This housing ends a surgical bone saw: it joins the motor's tube to the blade and holds the crank drive. z runs up the motor's axis, in mm.

- Tube: bore 31, outside 34, lower end at z = −24. At z = −20 it has a slot for a 3 mm key on +x and holes for M2.5 screws on ±y. Sealed, removable.
- Motor: seats at z = −8; nose M22 × 1, 7 long; below it a pilot, 18.96 thick and down to z = −19.8, shuts the upper bearing in.
- Crank shaft: two 10 × 19 × 5 bearings, lower faces at z = −32 and −25, rings lightly pressed.
- Blade shaft: 6 thick, along x at z = −54, in flanged bushes 8 × 7 (flange 12 × 1), flange faces 25 apart. Outside them, 14 mm seals. The blade's hub starts at x = 17.
- Lever on that shaft: 7 × 14, narrowing to 7 × 12.8 at its top, from z = −60.5 to −33.5, swinging ±3.2 degrees, inserted from above.
- Crank force 144 N at z = −36, 200 cycles a second.
- Steam, saline.
- 50 a year.

Steam and saline call for stainless steel, and nearly every fit lies on one axis, so the head is turned from 304 bar and then milled.

A 30.95 mm spigot, 16 long, enters the tube, with an O-ring groove near its top. The bearing bore is 18.995, just tight enough to hold the rings without taking up their clearance. The crank overhangs, so the lower bearing carries 144 × 13.5 / 7 = 278 N; its ring rests on a shoulder at z = −32.

Below that the bore is 18 mm, since the swinging lever's corners reach 8.3 mm from the axis. At z = −46 it narrows to a slot 12 × 17.8. This leaves solid walls on ±x that seat each bush over 5.5 mm. Both bush holes are reamed in one pass, so they line up.

The slot stops 4 mm short of the end, which closes the housing. The nose is 33 mm thick and clears the hub by 0.5.

CAD program (build123d, mm):

```python
"""Saw head."""

import math
from collections import namedtuple
from build123d import *

MOTOR_TUBE = 38
MOTOR_SEAT = 34
MOTOR_ROOM = 31
TUBE_LOW = -24
NOSE_D = 33
NOSE_END = -68
PIVOT_Z = -54
PITCH = {2: 0.4, 2.5: 0.45, 3: 0.5, 4: 0.7, 5: 0.8, 6: 1, 8: 1.25, 10: 1.5, 12: 1.75}
TAP_DRILL = {2: 1.6, 2.5: 2.05, 3: 2.5, 4: 3.3, 5: 4.2, 6: 5, 8: 6.8, 10: 8.5, 12: 10.2}
PRESS = 0.02
GLUE = 0.05


def ring(circle, count, start=0, z=0):
    """Points evenly spaced on a circle."""
    return around(circle, [start + 360 * k / count for k in range(count)], z)


def around(circle, angles, z=0):
    return [Vector(circle / 2 * math.cos(math.radians(a)), circle / 2 * math.sin(math.radians(a)), z) for a in angles]


def corners(outline):
    """(diameter, z) or (diameter, z, chamfer) to (radius, z), with the chamfers cut."""
    points, out = [Vector(p[0] / 2, p[1]) for p in outline], []
    for k, p in enumerate(outline):
        ends = [points[k] + (q - points[k]).normalized() * p[2] for q in (points[k - 1], points[(k + 1) % len(points)])] if len(p) > 2 else [points[k]]
        out += [(round(q.X, 4), round(q.Y, 4)) for q in ends]
    return [p for k, p in enumerate(out) if p != out[k - 1]]


def half(outline, frame=Location()):
    """The half section of a turned shape."""
    return Face(Wire.make_polygon([(frame * Pos(r, 0, z)).position for r, z in corners(outline)]))


def spun(outline, frame=Location()):
    """A turned body about the Z axis of a frame."""
    return Solid.revolve(half(outline), 360, Axis.Z).moved(frame)


def sleeve(bore, outside, low, high):
    return [(bore, low), (outside, low), (outside, high), (bore, high)]


Bore = namedtuple("Bore", "kind at out d depth through sink")


def tapped(points, out, thread, depth, through=False):
    return [Bore("tap", Vector(p), Vector(out), thread, depth, through, None) for p in points]


def reamed(points, out, d, depth, through=False):
    return [Bore("ream", Vector(p), Vector(out), d, depth, through, None) for p in points]


def steps(hole):
    """Drill diameter, depth of its full diameter, and depth of the finished diameter."""
    if hole.kind == "tap":
        done = hole.depth + 2 * PITCH[hole.d] * hole.through
        return TAP_DRILL[hole.d], done + 2 * PITCH[hole.d], done
    done = hole.depth + 0.3 * hole.through
    return (round(hole.d - 0.2, 1), done + 0.6, done) if hole.kind == "ream" else (hole.d, done, done)


def drill(holes):
    """Cuts the holes out of the part that is being built."""
    bits = []
    for hole in holes:
        core, deep, done = steps(hole)
        wide, sunk = hole.sink or (hole.d, 0)
        mouth = [(wide + 0.4, 0.2), (hole.d, (hole.d - wide) / 2)] if sunk is None else [(wide, 0.2), (wide, -sunk), (hole.d, -sunk)] if sunk else [(wide, 0.2)]
        bits.append(spun([(0, 0.2), *mouth, (hole.d, -done), (core, -done), (core, -deep), (0, -deep - 0.3 * core)], Plane(hole.at, z_dir=hole.out).location * Rot(0, 0, 37)))
    add(bits, mode=Mode.SUBTRACT, clean=False)


def noted(builder, **features):
    """The finished part, with the feature lists that its programs are written from."""
    part = builder.part
    part.features = features
    return part


O_GROOVE = (28.6, 2)


def head_screws(d):
    """Where the head's two screws enter a diameter, and from where"""
    return list(zip(ring(d, 2, 90, HEAD_KEY_Z), ring(2, 2, 90)))


HEAD_KEY, HEAD_KEY_Z = 3, TUBE_LOW + 4  # a dowel in the head and a slot in the tube set the blade's plane
HEAD_TOP = -8
HEAD_THREAD = (22, 9)
HEAD_SEAT = 19
HEAD_ROOM = 18
HEAD_BEARINGS = (-32, -25)
HEAD_FIT = 0.005  # both rings of these bearings are tight, k5 and K6, and lightly enough to leave the balls their clearance
FORK_ROOM, FORK_ROOM_TOP = (HEAD_ROOM - 0.2, 12), PIVOT_Z + 8  # the bore narrows to a slot, whose walls carry the bushes
PIVOT_BUSH, PIVOT_FLANGE, BUSH_FLOOR = (6, 8, 7), (12, 1), 11.5  # the bushes' flanges lie outside, between the pivot's shoulder and its collar
HEAD_GROOVE, PIVOT_SEAL, SEAL_FLOOR = HEAD_TOP - 4.5, (10, 14, 2), 12.6  # a lip seal and an end cap shut the pivot's bore


def pivot_seats():
    """Diameter and floor of the counterbores for a seal and for a bush's flange."""
    return (PIVOT_SEAL[1], SEAL_FLOOR), (PIVOT_FLANGE[0] + 0.3, BUSH_FLOOR)


(nose, deep), seat = HEAD_THREAD, HEAD_SEAT - HEAD_FIT
outline = [(nose - 1, HEAD_TOP), (MOTOR_ROOM - GLUE, HEAD_TOP, 0.6), (MOTOR_ROOM - GLUE, TUBE_LOW), (MOTOR_SEAT - 0.4, TUBE_LOW), (MOTOR_SEAT - 0.4, TUBE_LOW - 4), (NOSE_D, TUBE_LOW - 7), (NOSE_D, NOSE_END, 5),
           (0, NOSE_END), (0, FORK_ROOM_TOP), (HEAD_ROOM, FORK_ROOM_TOP), (HEAD_ROOM, HEAD_BEARINGS[0]), (seat, HEAD_BEARINGS[0]), (seat, HEAD_TOP - deep - 1.8, 0.3), (nose - 1, HEAD_TOP - deep - 1.8)]
holes, groove = reamed([(NOSE_D / 2, 0, PIVOT_Z)], (1, 0, 0), PIVOT_BUSH[1], NOSE_D, True), (O_GROOVE[0], HEAD_GROOVE, HEAD_GROOVE + O_GROOVE[1])
holes += reamed([(MOTOR_ROOM / 2, 0, HEAD_KEY_Z)], (1, 0, 0), HEAD_KEY - PRESS, 3.6) + [h for at, out in head_screws(MOTOR_ROOM) for h in tapped([at], out, 2.5, 3.3)]
with BuildPart() as part:
    revolve(half(outline))
    revolve(half(sleeve(0, nose, HEAD_TOP - deep, HEAD_TOP)), mode=Mode.SUBTRACT)  # M22 x 1 for the motor's nose
    revolve(half(sleeve(groove[0], MOTOR_TUBE, *groove[1:])), mode=Mode.SUBTRACT)
    with BuildSketch(Plane.XY.offset(FORK_ROOM_TOP)):
        SlotOverall(*FORK_ROOM, rotation=90)
    extrude(amount=NOSE_END + 4 - FORK_ROOM_TOP, mode=Mode.SUBTRACT)
    for d, floor in pivot_seats():
        add([spun(sleeve(0, d, floor, NOSE_D), Pos(0, 0, PIVOT_Z) * Rot(0, turn, 0)) for turn in (90, -90)], mode=Mode.SUBTRACT)
    drill(holes)

result = noted(part, outline=outline, holes=holes, groove=groove)
```
